- The long middle piece of a thrust rod inside a pallet truck's fork. It passes the lifting force to the rollers at the tip.
- Datum: the straight line between the rod's two pins, 827.4 mm apart; distances from the front pin.
- Front neighbour: a round steel socket, 40 mm diameter, whose end face is at 110 mm. Rear neighbour: a cross sleeve, 32 mm outside and 88 mm long, centred on the rear pin. Both are welded on.
- Thrust: 28 kN, always compression.
- Room near the rear pin: the underside of the fork's top comes within 17.6 mm above the line. With the forks raised, a 30 mm cross tube sits below, its axis 20.1 mm under the line and 25 mm before the pin.
- Side plates stand 89.6 mm apart there.
- Yearly need: 400.

Height is scarce here: between the tube's top, 5.1 mm below the pin line, and the fork, 17.6 mm above it, there are 22.7 mm. So I saw the piece from 40 x 20 mm S355 flat bar, laid flat, and set it 6 mm above the line. That leaves 1.1 mm over the tube and 1.6 mm under the fork. On the line itself it would run into the tube.

Buckling sets the section. Over 827 mm between pins, the 20 mm height gives 81 kN, 2.9 times the thrust. The 6 mm offset adds bending, about 28 kN x 6 mm x 1.66 = 279 N m with the bow counted. With direct thrust that makes about 140 MPa, well under yield.

The bar is 703 mm long on its middle. The front end is cut square for the socket. The rear is mitred 22 degrees, so that it lies tangent on the sleeve for welding.

The part in build123d (millimetres):

```python
"""Push rod. x runs to the rear from its front end, 110 behind the front pin; y runs up from its mid-height, 6 above the pins' line."""

import math
from build123d import *

LIFT = 65
ANCHOR_Y = 110
ANCHOR_Z = 153
LEVER = 175
CRANK = 40
ROCKER_Y = ANCHOR_Y + LEVER
ARM, ARM_CRANK, ARM_Y, ARM_LOW = 140, 32, 1100, 29
ARM_Z = ARM_LOW + LIFT
ROLLER_D = 80
ARM_ANGLE = math.asin((ARM_Z - ROLLER_D / 2) / ARM)
EYE_Y, EYE_Z = ARM_Y + ARM_CRANK * math.sin(ARM_ANGLE), ARM_Z + ARM_CRANK * math.cos(ARM_ANGLE)
CRANK_Z = ANCHOR_Z - CRANK
ROD_L = math.hypot(EYE_Y - ROCKER_Y, EYE_Z - CRANK_Z)
ROD_W, ROD_H, ROD_RISE = 40, 20, 6  # the bar runs above the pins' line to clear the arm's tube
SOCKET_AT = 50
SOCKET_L = 60
EYE_D = 32


def outline(points, mode=Mode.ADD):
    area = sum(a[0] * b[1] - a[1] * b[0] for a, b in zip(points, [*points[1:], points[0]]))
    Polygon(*(points if area > 0 else points[::-1]), align=None, mode=mode)


ROD_BEVEL = math.asin(ROD_RISE / (EYE_D / 2))  # the bar's end lies tangent on the eye
BAR_L = ROD_L - SOCKET_AT - SOCKET_L - EYE_D / 2 * math.cos(ROD_BEVEL)

lean = ROD_H / 2 * math.tan(ROD_BEVEL)
with BuildPart() as bar:
    with BuildSketch():
        outline([(0, -ROD_H / 2), (BAR_L - lean, -ROD_H / 2), (BAR_L + lean, ROD_H / 2), (0, ROD_H / 2)])
    extrude(amount=ROD_W / 2, both=True)

result = bar.part
```
